- Encloses and aims a drone's camera. Datum: crossing of the roll and tilt axes; x along tilt, view toward -y, z up.
- Camera: 42 wide (x), 84 long, 48 high, up to 0.3 kg, 1/4-20 thread in its base. It must slide lengthwise for balance.
- Tilt motor: 42 diameter, hub face at x = -16, body toward -x, four M3 threads on a 20 circle, hollow shaft for leads.
- A fixed 6 mm stop post lies 28 from the tilt axis toward +y, ending at x = -18. Stop the head about 5 degrees beyond 30 up and 100 down.
- Window glass: 44 x 70 x 2.
- A cover closes the +x side.
- The gimbal's hub leaves a swing radius of 88.
- Hard landings double the weight.
- Splashes; 60 a year.

Shelf, motor seat, stops and window frame all belong in one light box. I print it in PA12 powder and paint it; a mould for this shape would need several slides, for only 60 a year.

The box is 104 x 96 mm seen along the tilt axis. Its corners swing inside 71 mm, well within the 88 allowed. The +x side is open, so the camera slides in whole.

A shelf 4 mm thick stands on two ribs. Its 14 mm slot lets the camera move about 3 mm each way, and a 13 mm hole below admits the screw and key. Left open, that hole would let splashes in, so once the camera is balanced I close it with a rubber blanking plug for a 13 mm hole in a 2.5 mm wall.

The motor sits 6 mm deep in a recess, which keeps the head narrow. Two lugs of 4 mm radius in the recess, at 50 and -120 degrees, meet the post about 5 degrees beyond the working range.

Walls are 2.5 mm. The front is 4.5 mm, to let the glass in flush.

CAD program (CadQuery, mm):

```python
"""Camera housing. About the crossing of the roll and tilt axes; it looks along -y and is open toward +x."""

import math
import cadquery as cq

M3_CLEAR = 3.4
TILT_STOP_R = 28
TILT_LUGS = (50, -120)
HEAD_X, HEAD_L, HEAD_H, HEAD_WALL, HEAD_BEVEL = (-22, 40), 104, 96, 2.5, 6  # set across so that it balances the tilt motor about the roll axis
HEAD_RECESS, HEAD_FRAME, HEAD_COVER = 6, 10, 2.5
HEAD_SCREWS = [(y, z) for y in (-46, 46) for z in (-42, 42)]
WINDOW, WINDOW_X = (44, 70, 2), 12
CAMERA, CAMERA_X, CAMERA_Y, SHELF = (42, 84, 48), 13, -2.5, 4  # balanced about the tilt axis
AXIS_MOTOR = dict(d=42, h=22, stator=35, stack=8, base=5, hub=5.5, shaft=8, bore=6, bearing=14, base_pcd=28, hub_pcd=20)


def polar(radius, angle):
    return radius * math.cos(math.radians(angle)), radius * math.sin(math.radians(angle))


def circle_of(pcd, count=4, start=45):
    return [polar(pcd / 2, start + k * 360 / count) for k in range(count)]


HEAD_SEAT, HEAD_OPEN = HEAD_X[0] + HEAD_RECESS, HEAD_X[1] - HEAD_COVER
SHELF_TOP = -CAMERA[2] / 2

front = WINDOW[2] + HEAD_WALL
back_plane = cq.Workplane("YZ", origin=(HEAD_X[0], 0, 0))
seat_plane = cq.Workplane("YZ", origin=(HEAD_SEAT, 0, 0))
inner_plane = cq.Workplane("YZ", origin=(HEAD_SEAT + HEAD_WALL, 0, 0))
open_plane = cq.Workplane("YZ", origin=(HEAD_OPEN, 0, 0))
window_plane = cq.Workplane("XZ", origin=(WINDOW_X, -HEAD_L / 2, 0))

housing = back_plane.rect(HEAD_L, HEAD_H).extrude(HEAD_OPEN - HEAD_X[0]).edges("|X").fillet(4)
bevels = (
    cq.Workplane("XZ")
    .pushPoints([(HEAD_X[0], side * HEAD_H / 2) for side in (-1, 1)])
    .polygon(4, 2 * HEAD_BEVEL)
    .extrude(HEAD_L, both=True)
)
housing = housing.cut(bevels)

# the tilt motor sits in this recess
recess = (
    back_plane.rect(HEAD_L - 2 * HEAD_FRAME, HEAD_H - 2 * HEAD_FRAME - 4)
    .extrude(HEAD_RECESS)
    .edges("|X")
    .fillet(3)
)
housing = housing.cut(recess)

# lugs that meet the tilt stop
lugs = back_plane.pushPoints([polar(TILT_STOP_R, angle) for angle in TILT_LUGS]).circle(4).extrude(HEAD_RECESS)
housing = housing.union(lugs)

# screw bosses
bosses = inner_plane.pushPoints(HEAD_SCREWS).rect(9, 9).extrude(HEAD_OPEN - HEAD_SEAT).edges("|X").fillet(2)
cavity = (
    inner_plane.center(WINDOW[2] / 2, 0)
    .rect(HEAD_L - HEAD_WALL - front, HEAD_H - 2 * HEAD_WALL)
    .extrude(HEAD_OPEN - HEAD_SEAT)
    .cut(bosses)
)
housing = housing.cut(cavity)

# shelf on two ribs
shelf_h = HEAD_H / 2 + SHELF_TOP - 1
shelf_l = HEAD_OPEN - HEAD_SEAT - HEAD_WALL - 1
shelf = (
    inner_plane.center(0, SHELF_TOP - shelf_h / 2)
    .rect(40, shelf_h)
    .extrude(shelf_l)
    .cut(
        inner_plane.center(0, SHELF_TOP - SHELF - HEAD_H / 2)
        .rect(40 - 2 * HEAD_WALL, HEAD_H)
        .extrude(shelf_l)
    )
)
housing = housing.union(shelf)

# balancing slot for the 1/4-20 camera screw
housing = housing.cut(
    cq.Workplane("XY", origin=(CAMERA_X, CAMERA_Y, SHELF_TOP)).slot2D(14, 6.8, 90).extrude(-SHELF)
)
# for the camera screw and its key; a rubber plug closes it
housing = housing.cut(
    cq.Workplane("XY", origin=(CAMERA_X, CAMERA_Y, -HEAD_H / 2)).circle(6.5).extrude(HEAD_WALL)
)

housing = housing.cut(window_plane.rect(WINDOW[0] + 1, WINDOW[1] + 1).extrude(-WINDOW[2]))
housing = housing.cut(window_plane.rect(WINDOW[0] - 6, WINDOW[1] - 6).extrude(-front))

housing = housing.cut(seat_plane.circle(4).extrude(HEAD_WALL))
housing = housing.cut(
    seat_plane.pushPoints(circle_of(AXIS_MOTOR["hub_pcd"])).circle(M3_CLEAR / 2).extrude(HEAD_WALL)
)
housing = housing.cut(open_plane.pushPoints(HEAD_SCREWS).circle(0.85).extrude(-9))

result = housing
```
